A camera drone carries its battery on a tray slung beneath the body, with the camera under the tray. Design the tray. Measure from its centre, y fore and aft.

- It hangs from four posts with M3 threads at x = ±35.5, y = ±31 mm.
- The battery lies on top, lengthwise: 150 x 50 x 38 mm, held by a strap round the middle. Brackets above leave 56 mm of width there.
- The landing legs pass beside the middle, 42 mm from the centreline.
- Owners fit different cameras, with rubber dampers, cable ties or screws.
- Battery and camera weigh 0.7 kg together. A full-power climb doubles that to 14 N.
- It is used outdoors, and every gram costs flying time.
- Yearly need: 300.

The load is small, so mass and fixing points shape this plate. I rout it from 1.5 mm carbon laminate, 79 × 123 mm, wide at both ends to reach the posts.

The middle narrows to 45 mm. The strap can then pass round the plate and close in on the 50 mm pack, inside the 56 mm available, and the legs get more room.

Eight windows remove weight. Beside the middle they and the central slots leave about 20 mm of width. With 7 N at each end and a 28 mm lever, stress there is 7 × 28 / (20 × 1.5² / 6) = 26 MPa, low for carbon.

For cameras there are nine 8 × 3 mm slots along the centreline, twelve 4 mm holes and twenty 3 mm holes for ties. A common small cable tie is 2.5 mm wide and 1.1 mm thick, 2.7 mm across its corners, so a 2 mm hole would be 0.7 mm too small for it. The 3 mm holes let it through and keep at least 2.1 mm of laminate to the next opening. The post holes are 3.2 mm, with 2.4 mm of laminate to the side edge.

The part in CadQuery (millimetres):

```python
"""Battery plate."""

import cadquery as cq

M3 = 3
CLEAR = {M3: 3.2}
PLATE_T = 1.5
BATTERY_POSTS = [(s * 35.5, e * 31) for e in (-1, 1) for s in (1, -1)]
BATTERY_EDGE = [(24, -61.5, 8), (39.5, -46, 8), (39.5, -26.5, 5), (22.5, -17, 4)]
BATTERY_WINDOWS = [[(4.5, -54, 1.5), (11.5, -54, 1.5), (17.5, -46.5, 1.5), (11.5, -38.5, 1.5), (4.5, -38.5, 1.5)],
                   [(4.5, -14, 2), (11.5, -24.5, 1.5), (15.5, -24.5, 1.5), (15.5, -2, 1.5), (4.5, -2, 1.5)]]
BATTERY_SLOTS = [(0, 12.5 * k, 8, 3, 90) for k in range(-4, 5)]
CAMERA_HOLES, CAMERA_HOLE_D = [(19.5, 23.5), (17, 53.5), (27, 53.5)], 4
TIE_HOLES, TIE_HOLE_D = [(22, 30), (22, 36), (22, 43), (28, 48), (34, 43)], 3  # passes a cable tie of 2.5 x 1.1


def rounded(corners):
    """A polygon of the plate's thickness whose corners (x, y, radius) are rounded."""
    body = cq.Workplane("XY").polyline([corner[:2] for corner in corners]).close().extrude(PLATE_T)
    for x, y, radius in corners:
        if radius:
            body = body.edges("|Z").edges(cq.selectors.NearestToPointSelector((x, y, PLATE_T / 2))).fillet(radius)
    return body


def flipped(corners, sx=1, sy=1):
    return [(sx * x, sy * y, *rest) for x, y, *rest in corners]


def whole(half):
    """The corners of a symmetric outline, from its right half."""
    return half + flipped([corner for corner in half[::-1] if corner[0]], sx=-1)


def both_sides(spots):
    return spots + flipped([spot for spot in spots if spot[0]], sx=-1)


def quarters(spots):
    return both_sides(spots + flipped(spots, sy=-1))


def plate(edge, windows=(), slots=(), holes=()):
    """A routed plate: its edge, its windows, its slots and its holes as (diameter, spots)."""
    part = rounded(edge)
    for window in windows:
        part = part.cut(rounded(window))
    for x, y, length, width, angle in slots:
        part = part.cut(cq.Workplane("XY").center(x, y).slot2D(length, width, angle).extrude(PLATE_T))
    for diameter, spots in holes:
        part = part.cut(cq.Workplane("XY").pushPoints(spots).circle(diameter / 2).extrude(PLATE_T))
    return part


windows = [flipped(window, s, e) for window in BATTERY_WINDOWS for s in (1, -1) for e in (1, -1)]

result = plate(whole(BATTERY_EDGE + flipped(BATTERY_EDGE[::-1], sy=-1)), windows, BATTERY_SLOTS,
               [(CLEAR[M3], BATTERY_POSTS), (CAMERA_HOLE_D, quarters(CAMERA_HOLES)), (TIE_HOLE_D, quarters(TIE_HOLES))])
```
